The last piece of a robot's wrist joins the output of its final reducer to laser heads that hirers change often, so its front must be ISO 9409-1-50-4-M6: four M6 and a Ø6 H7 dowel hole on a Ø50 circle, a Ø63 h8 spigot and a Ø31.5 H7 recess. Measured forwards from the reducer's output face, the tool face lies at 16 mm; the output is Ø54, stands 4 mm proud of a Ø64 housing, and has twelve M3 threads on a Ø40 circle, one in line with the dowel hole, while a Ø24 shaft turns inside it and ends at +1, and fixed screw heads on a Ø74 circle reach up to -10. It passes 43 N m at peak, works in spatter, and 300 are needed yearly.

Threads that every hirer uses call for steel, and all the fits share one axis. So it is C45, turned, then drilled and blackened.

At the back, a Ø54.02 bore 3 mm deep centres on the output. Behind it a skirt of Ø84, bored Ø66, reaches back to -8. It shields the gap round the housing and stays 2 mm clear of the fixed screw heads. A Ø26 hole clears the turning shaft.

Spigot and recess are 6.5 mm high and deep: the standard's 6 and a lead-in. The M6 threads are 9 mm deep.

Of the twelve M3 places only eight are used. The one in line with the dowel hole would break into it, as their centres are 5 mm apart and both holes are Ø6; leaving out every third keeps the pattern even. Eight screws at 20 mm radius need 43/(8 × 0.02 × 0.15) = 1.8 kN each. Their heads sit in Ø6 counterbores over 6 mm of metal. A small drilled dot on the rim marks the zero position.

The model, in build123d:

```python
"""Tool flange. Its axis is z, which runs forwards from J5, the axis about which the wrist tilts; the reducer's output face lies at z = 90."""

import math
from typing import NamedTuple
from build123d import *

TOOL_L = 106  # J5 to the tool face
DRAFT = 2
PITCH = {3: 0.5, 4: 0.7, 5: 0.8, 6: 1, 8: 1.25, 10: 1.5, 12: 1.75}
TAP_DRILL = {3: 2.5, 4: 3.3, 5: 4.2, 6: 5, 8: 6.8, 10: 8.5, 12: 10.2}
CLEAR = {3: 3.4, 4: 4.5, 5: 5.5, 6: 6.6, 8: 9, 10: 11, 12: 13, 16: 18}
DRILL_POINT = 140
SLIP = 0.02
MARK = (3, 1.5)


class Seat(NamedTuple):
    """A milled face, pocket or bore. The floor's origin is its middle, and its z points out of the metal."""

    name: str
    floor: Plane
    size: float | tuple  # diameter, or (length, width, corner radius)
    depth: float
    cored: float = 0  # diameter of the hole that is there before
    lead: float = 0  # lead-in chamfer of a fit


class Holes(NamedTuple):
    """Holes in a face whose z points out of the metal. kind: "drill", "tap" or "ream", with " through" if they come out, or " to the floor" if they are reamed all the way."""

    name: str
    face: Plane
    at: list
    d: float
    depth: float
    kind: str = "drill through"
    sink: tuple = ()  # counterbore: diameter, and the height over the face from which it starts
    fine: float = 0  # pitch of a thread that isn't coarse
    point: float = DRILL_POINT

    @property
    def pitch(self):
        return self.fine or PITCH[self.d]


def zero_mark(face):
    return Holes("zero mark", face, [(0, 0)], *MARK, "drill")


class Round(NamedTuple):
    """A turned piece along z: where it starts, and its steps (diameter, end) outside and inside."""

    start: float
    outside: list
    inside: list = []
    edge: float = 0.5  # lead-in and edge break
    bell: float = 0  # radius of a bell mouth at the end of the bore


def polar(r, angle, centre=(0, 0)):
    return centre[0] + r * math.cos(math.radians(angle)), centre[1] + r * math.sin(math.radians(angle))


def ring(d, count, first=0, centre=(0, 0)):
    return [polar(d / 2, first + 360 * k / count, centre) for k in range(count)]


def grid(dx, dy, centre=(0, 0)):
    return [(centre[0] + a * dx / 2, centre[1] + b * dy / 2) for a, b in ((1, 1), (-1, 1), (-1, -1), (1, -1))]


def top(z, x=0, y=0):
    """A face that looks along +Z."""
    return Plane((x, y, z))


def front(x, y=0, z=0):
    """A face that looks along +X; its x is Y and its y is Z."""
    return Plane((x, y, z), (0, 1, 0), (1, 0, 0))


def turned(profile, at=Plane.XY):
    """The solid of a half section [(radius, z), ...] about the plane's z."""
    points = [p for p, q in zip(profile, [profile[-1], *profile]) if p != q]
    return at * Solid.revolve(Face(Wire.make_polygon([(r, 0, z) for r, z in points])), 360, Axis.Z)


def hull(circles, z=0, inset=0):
    """The outline round circles (x, y, r) that follow each other against the clock."""
    ways = []
    for (x, y, r), (u, v, s) in zip(circles, [*circles[1:], circles[0]]):
        ways.append(math.degrees(math.atan2(v - y, u - x) - math.acos((r - s) / math.hypot(u - x, v - y))))
    arcs = [[(*polar(r - inset, a + (b - a) % 360 * t, (x, y)), z) for t in (0, 0.5, 1)] for (x, y, r), a, b in zip(circles, [ways[-1], *ways], ways)]
    return Wire([edge for arc, after in zip(arcs, [*arcs[1:], arcs[0]]) for edge in (Edge.make_three_point_arc(*arc), Edge.make_line(arc[2], after[0]))])


def corners(length, width, r, centre=(0, 0)):
    return [(x, y, r) for x, y in dict.fromkeys(grid(length - 2 * r, width - 2 * r, centre))]


def prism(circles, z0, z1, at=Plane.XY, draft=DRAFT, inset=0):
    """A boss or core with the outline of the circles at z0, that narrows toward z1."""
    if not draft:
        return at * Solid.extrude(Face(hull(circles, z0, inset)), (0, 0, z1 - z0))
    return at * Solid.make_loft([hull(circles, z0, inset), hull(circles, z1, inset + abs(z1 - z0) * math.tan(math.radians(draft)))], ruled=True)


def stepped(start, steps, edge=0.5, bore=False):
    """A lathe contour [(radius, z), ...] from steps (diameter, end), with its outside corners broken."""
    out, sign = [], -1 if bore else 1
    sizes = [-math.inf, *(sign * d / 2 for d, _ in steps), -math.inf]
    for k, (d, end) in enumerate(steps):
        first, last = (min(edge, max(sizes[k + 1] - other, 0) / 2, (end - start) / 3) for other in (sizes[k], sizes[k + 2]))
        out += [(d / 2 - sign * first, start), (d / 2, start + first)][not first:] + [(d / 2, end - last), (d / 2 - sign * last, end)][:2 if last else 1]
        start = end
    return out


def contours(piece):
    outer = stepped(piece.start, piece.outside, piece.edge)
    inner = stepped(piece.start, piece.inside, piece.edge, True) if piece.inside else [(0, outer[0][1]), (0, outer[-1][1])]
    if piece.bell:
        d, end = piece.inside[-1]
        inner[-2:] = [(d / 2, end - piece.bell), (d / 2 + piece.bell, end)]
    return outer, inner


def half_section(piece):
    """The sketch of a turned piece, in the XZ plane."""
    outer, inner = contours(piece)
    points = [*outer, *inner[::-1]]
    outline = Wire.make_polygon([(r, 0, z) for (r, z), before in zip(points, [None, *points]) if (r, z) != before])
    if piece.bell:
        throat, mouth = (Vector(r, 0, z) for r, z in inner[-2:])
        outline = Wire([Edge.make_tangent_arc(throat, (0, 0, 1), mouth), *(edge for edge in outline.edges() if (edge.center() - (throat + mouth) / 2).length > 0.01)])
    return Face(outline)


def drilled(holes):
    """Drill diameter and depth of the full diameter."""
    through = holes.kind.endswith("through")
    if holes.kind.startswith("tap"):
        return holes.d - holes.fine if holes.fine else TAP_DRILL[holes.d], holes.depth + (0.5 if through else 2 * holes.pitch)
    if holes.kind.startswith("ream"):
        return holes.d - 0.2, holes.depth + (0.5 if through else 1.5)
    return holes.d, holes.depth + 0.5 * through


def cutters(feature):
    """The solids that a seat or a set of holes takes away."""
    if isinstance(feature, Seat):
        if isinstance(feature.size, tuple):
            return [feature.floor * prism(corners(*feature.size), 0, feature.depth, draft=0)]
        r, h, c = feature.size / 2, feature.depth, feature.lead
        return [turned([(0, 0), (r, 0), (r, h - c), (r + c, h), (0, h)], feature.floor)]
    r, (pilot, deep) = feature.d / 2, drilled(feature)
    tip = deep + pilot / 2 / math.tan(math.radians(feature.point / 2))
    mouth = [(0, feature.sink[1]), (feature.sink[0] / 2, feature.sink[1]), (feature.sink[0] / 2, 0)] if feature.sink else [(0, 0)]
    if feature.kind.endswith(("through", "floor")) or pilot == feature.d:
        end = [(r, -deep), (0, -tip)]
    else:
        end = [(r, -feature.depth), (pilot / 2, -feature.depth), (pilot / 2, -deep), (0, -tip)]
    one = turned([*mouth, (r, 0), *end])
    return [feature.face * Pos(x, y) * one for x, y in feature.at]


def machine(*features):
    """Cuts the seats and holes from the part that is being built."""
    add([solid for feature in features for solid in cutters(feature)], mode=Mode.SUBTRACT)


class Wave(NamedTuple):
    """Hollow strain wave unit with crossed roller bearing. The flange seats on z = 0 and the output looks to +z."""

    name: str
    ratio: int
    flange: tuple  # diameter, thickness
    circle: float
    screw: int
    spigot: tuple  # diameter, depth
    output: tuple  # diameter, height
    output_screws: tuple  # circle, count, thread
    shaft: tuple  # bore, diameter at the output, length
    input: tuple  # diameter, circle, thread
    grams: tuple  # housing, output, input


WAVE_PILOT = 3
J6_UNIT = Wave("strain wave reducer, hollow unit 17, 80 to 1, 22 N m, bore 19, output spigot 54 x 4", 80, (84, 7), 74, 3, (64, 28.5), (54, 20), (40, 12, 3), (19, 24, 56.5), (32, 25.5, 3), (680, 200, 120))
J6_SEAT = 70


def output_holes(unit):
    circle, count, d = unit.output_screws
    return Holes("output screws", top(unit.output[1]), ring(circle, count), d, 1.5 * d, "tap")


J6_OUTPUT, FLANGE_GRIP, ISO_CIRCLE = J6_SEAT + J6_UNIT.output[1], 6, 50
ISO_SPIGOT = 6.5  # height of the 63 h8 spigot and depth of the 31.5 H7 recess: the standard's 6, and a lead-in
TOOL_FLANGE = Round(J6_OUTPUT - 8, [(84, TOOL_L - ISO_SPIGOT), (63 - SLIP, TOOL_L)], [(J6_UNIT.spigot[0] + 2, J6_OUTPUT - WAVE_PILOT), (J6_UNIT.output[0] + SLIP, J6_OUTPUT), (J6_UNIT.shaft[1] + 2, TOOL_L - ISO_SPIGOT), (31.5, TOOL_L)])
FLANGE_SCREWS = [p for k, p in enumerate(output_holes(J6_UNIT).at) if k % 3]
FLANGE_HOLES = [
    Holes("output screws", top(J6_OUTPUT + FLANGE_GRIP), FLANGE_SCREWS, CLEAR[3], FLANGE_GRIP, sink=(6, TOOL_L - J6_OUTPUT - FLANGE_GRIP)),
    Holes("tool screws", top(TOOL_L), ring(ISO_CIRCLE, 4, 45), 6, 9, "tap"),
    Holes("tool dowel", top(TOOL_L), ring(ISO_CIRCLE, 1), 6, 7, "ream"),
]
FLANGE_MARK = zero_mark(front(TOOL_FLANGE.outside[0][0] / 2, 0, TOOL_FLANGE.start + 5))

with BuildPart() as flange:
    revolve(half_section(TOOL_FLANGE), Axis.Z)
    machine(*FLANGE_HOLES, FLANGE_MARK)

result = flange.part
```
